This pinion sits on the 2 kW motors that drive a robot's base and shoulder. Measure from the motor's flange face. The shaft is 24 mm, ground 0.02 over, with a shoulder at 10 mm, its end at 60 mm and an 8 mm key. In one place the pinion drives a wheel of 104 teeth, 160 mm away, whose teeth lie from 45 to 65 mm. In the other it drives a 30-tooth idler, 67.5 mm away, from 43 to 67 mm. Both are module 2.5 with a 20° pressure angle.

Motor and pinion are fitted as one, through a bore of 72 mm. Torque is 6.4 N m, 19 at peak, at up to 4,650 rpm in gear oil. Our shop cannot grind hardened teeth. Make 2,400 a year.

Centre distance settles the teeth: 160 = 1.25 × (104 + z) gives 24, and the 30-tooth idler agrees. The tip circle is then 65 mm and passes the 72 mm bore.

The teeth are 24 mm wide, from 43 to 67 mm, so they cover the idler fully and overlap the wheel by 2 mm at each end. A 42 mm hub, 33 mm long, carries them out from the shaft's shoulder and leaves 5.7 mm of steel over the keyway. The key backs up a light shrink fit.

Peak tooth force is 19 / 0.030 = 633 N, which is little for module 2.5. So the gear needs a wear skin more than a deep case. I hob it from 42CrMo4 tempered to 36 HRC, grind the bore, skive the flanks and send it out for nitriding, which leaves the teeth true without grinding.

The model, in CadQuery:

```python
"""Main pinion. z = 0 is the end of the teeth nearer the motor, 43 mm from its flange face; z runs away from the motor."""

import math
import cadquery as cq

KEY_SEAT = {8: (4, 3.3)}  # DIN 6885: depth in shaft and hub
module, teeth, width = 2.5, 24, 24
bore, key = 24, 8
hub, hub_length = 42, 33
BACKLASH = 0.02
PRESSURE_ANGLE = 20


def polar(radius, angle):
    return radius * math.cos(math.radians(angle)), radius * math.sin(math.radians(angle))


def flank_angle(module, teeth, radius, backlash=BACKLASH):
    """Half the angle that an involute tooth takes up at that radius."""
    pressure = math.radians(PRESSURE_ANGLE)
    rolled = math.acos(min(1, module * teeth / 2 * math.cos(pressure) / radius))
    return math.degrees((math.pi / 2 - backlash) / teeth + math.tan(pressure) - pressure - math.tan(rolled) + rolled)


root, tip = module * (teeth / 2 - 1.25), module * (teeth / 2 + 1)
start = module * teeth / 2 * math.cos(math.radians(PRESSURE_ANGLE))

profile = cq.Workplane("XY")
for k in range(teeth):
    rising, falling = (
        [polar(r, 360 * k / teeth + side * flank_angle(module, teeth, r)) for r in (root, start, (start + tip) / 2, tip)]
        for side in (-1, 1)
    )
    profile = profile.lineTo(*rising[0]) if k else profile.moveTo(*rising[0])
    profile = (
        profile.lineTo(*rising[1])
        .threePointArc(rising[2], rising[3])
        .lineTo(*falling[3])
        .threePointArc(falling[2], falling[1])
        .lineTo(*falling[0])
    )

# The teeth run from z = 0 to the width; a hub lies below them
part = profile.close().extrude(width)
part = part.union(cq.Workplane("XY").circle(hub / 2).extrude(-hub_length))

part = part.faces(">Z").workplane(origin=(0, 0, 0)).hole(bore)
part = part.edges("%CIRCLE").filter(lambda e: abs(e.radius() - bore / 2) < 1e-6).chamfer(0.3)

keyway = cq.Workplane("XY").box(bore / 2 + KEY_SEAT[key][1], key, 200, centered=(False, True, True))
result = part.cut(keyway)
```
